The measuring spindle of a dial indicator slides 1.3 mm upward and drives the gear train. Heights are from the dial's centre, at rest; right and left as seen from the front.

- Guides: 4 mm bores from -47.6 to -42.6 and from 28.5 to 33.5, with 0.006 mm of play.
- Pinion on the right: 10 teeth, module 0.3, 20 degrees, shifted out 0.55; axis 3.065 mm from the spindle's axis, at -9.38.
- Guide pin on the left at 2.6: M2 stud 3.3 mm long, hexagon shoulder 3 mm across flats, seated 1.5 mm from the axis.
- Cross pin, 1.6 mm, front to back at 16.9.
- Contact point: M2.5 x 0.45, stud 4.5 mm, seated at -51.
- Stop screw: M2.5 x 5, seated at 33.5.
- An assembly anvil up to 1 mm thick must pass front to back at 0.
- Push of 100 N on the contact; the stop meets the cross pin up to 2.8 mm behind the axis.
- Up to 1,000 strokes a shift; 8,000 pieces a year.

One round bar does everything, with the rack cut straight into it; a separate rack would add a joint in the measuring path. The bar is 3.994 mm and is lapped to its own guides, since grinding alone does not repeat 0.006 mm.

The pinion's position puts the rack's flat 1.7 mm from the axis. Seven gaps of 0.942 mm pitch are cut 0.675 mm deep and centred near the middle of the stroke. On the left a flat 4 mm long, 1.5 mm from the axis, seats the guide pin's shoulder over its tapped M2 hole.

Both ends are tapped M2.5 for 6 mm. A 1.2 mm hole at the centre lets the anvil through.

The stop meets the cross pin up to 2.8 mm off the axis, so 100 N also bends the spindle: at most 280 N mm / 2.5 mm³, or about 110 MPa, at that pin's hole. Wear decides the material: 420 stainless, turned, milled, drilled and hobbed while soft, then hardened, ground and lapped.

CAD program (FreeCAD, mm):

```python
"""Spindle."""

import math

import FreeCAD as App
import Part
from FreeCAD import Vector


def polar(r, angle, centre=(0, 0)):
    return centre[0] + r * math.cos(math.radians(angle)), centre[1] + r * math.sin(math.radians(angle))


TRAVEL = 1.3  # 1 mm of range with pre-travel and over-travel
LAPPED = 0.006  # play of the spindle, which is lapped to suit its own stem and bush
M2 = 2
SPRING_PIN_D = 1.6
SPINDLE_D, SPINDLE_END = 4, -51
ANVIL_HOLE = 1.2  # lets an anvil reach the centre pinion's rear pivot while the long pointer is pressed on
CONTACT_THREAD, CONTACT_PITCH = 2.5, 0.45  # standard M2.5 contact thread
SPINDLE_TOP = 33.5
SPINDLE_TAP = 6
SPINDLE_DRILLED = 7.5
BUSH_END = 19
GUIDE_PIN_Y, GUIDE_FLAT, GUIDE_FLAT_LENGTH = 2.6, 1.5, 4  # the pin is screwed against a flat on the spindle
STOP_PIN = (0, BUSH_END - TRAVEL - SPRING_PIN_D / 2)
MODULE = 0.3
SHIFT = 0.55
PRESSURE_ANGLE = 20
RACK_BACKLASH = 0.05
RACK_TEETH, PINION_TEETH, FIRST_TEETH, SECOND_TEETH = 10, 8, 58, 52  # one turn of the pointer is 0.2 mm
RACK_PITCH, RACK_FLAT, RACK_FLAT_LENGTH, RACK_GAPS = math.pi * MODULE, 1.7, 9, 7  # hobbed and lapped, not form-ground
RACK_X = RACK_FLAT + MODULE * (RACK_TEETH / 2 + SHIFT - 1)
FIRST_SPAN, SECOND_SPAN = (MODULE * (z + PINION_TEETH) / 2 for z in (FIRST_TEETH, SECOND_TEETH))
INTERMEDIATE_ANGLE = 225
INTERMEDIATE = polar(SECOND_SPAN, INTERMEDIATE_ANGLE)
RACK_ARBOR = (RACK_X, INTERMEDIATE[1] - math.sqrt(FIRST_SPAN ** 2 - (RACK_X - INTERMEDIATE[0]) ** 2))
RACK_MIDDLE = RACK_ARBOR[1] - RACK_PITCH + RACK_BACKLASH / 2


def tapped(d, pitch, depth, drill_depth):
    """A hole from z = 0 upward that ends in the drill's point."""
    core = d - pitch
    thread = Part.makeCylinder(d / 2, depth)
    drilled = Part.makeCylinder(core / 2, drill_depth - depth, Vector(0, 0, depth))
    point = Part.makeCone(core / 2, 0, 0.3 * core, Vector(0, 0, drill_depth))
    return thread.fuse(drilled).fuse(point)


def cross_hole(d, x, z):
    """A pin along Y, longer than the spindle is thick."""
    return Part.makeCylinder(d / 2, 2 * SPINDLE_D, Vector(x, -SPINDLE_D, z), Vector(0, 1, 0))


depth, slope = 2.25 * MODULE, math.tan(math.radians(PRESSURE_ANGLE))
mouth = RACK_PITCH / 4 + RACK_BACKLASH / 2 + MODULE * slope

# the flat and the tooth gaps of the rack in one outline
rack = [(RACK_FLAT, RACK_MIDDLE - RACK_FLAT_LENGTH / 2)]
for i in range(RACK_GAPS):
    z = RACK_MIDDLE + (i - (RACK_GAPS - 1) / 2) * RACK_PITCH
    rack += [
        (RACK_FLAT, z - mouth),
        (RACK_FLAT - depth, z - mouth + depth * slope),
        (RACK_FLAT - depth, z + mouth - depth * slope),
        (RACK_FLAT, z + mouth),
    ]
rack += [
    (RACK_FLAT, RACK_MIDDLE + RACK_FLAT_LENGTH / 2),
    (RACK_FLAT + SPINDLE_D, RACK_MIDDLE + RACK_FLAT_LENGTH / 2),
    (RACK_FLAT + SPINDLE_D, RACK_MIDDLE - RACK_FLAT_LENGTH / 2),
]

outline = Part.makePolygon([Vector(x, -SPINDLE_D, z) for x, z in rack + rack[:1]])
rack_cut = Part.Face(outline).extrude(Vector(0, 2 * SPINDLE_D, 0))
guide_flat = Part.makeBox(
    SPINDLE_D,
    2 * SPINDLE_D,
    GUIDE_FLAT_LENGTH,
    Vector(-GUIDE_FLAT - SPINDLE_D, -SPINDLE_D, GUIDE_PIN_Y - GUIDE_FLAT_LENGTH / 2),
)
anvil_hole = cross_hole(ANVIL_HOLE, 0, 0)
stop_pin_hole = cross_hole(SPRING_PIN_D, *STOP_PIN)
guide_pin_hole = Part.makeCylinder(
    M2 / 2, 2 * SPINDLE_D, Vector(-SPINDLE_D, 0, GUIDE_PIN_Y), Vector(1, 0, 0)
)
contact_hole = tapped(CONTACT_THREAD, CONTACT_PITCH, SPINDLE_TAP, SPINDLE_DRILLED)

spindle = Part.makeCylinder(
    (SPINDLE_D - LAPPED) / 2, SPINDLE_TOP - SPINDLE_END, Vector(0, 0, SPINDLE_END)
)
for tool in (
    rack_cut,
    guide_flat,
    anvil_hole,
    stop_pin_hole,
    contact_hole.translated(Vector(0, 0, SPINDLE_END)),
    contact_hole.rotated(Vector(0, 0, 0), Vector(1, 0, 0), 180).translated(Vector(0, 0, SPINDLE_TOP)),
    guide_pin_hole,
):
    spindle = spindle.cut(tool)

result = spindle
Part.show(result)
```
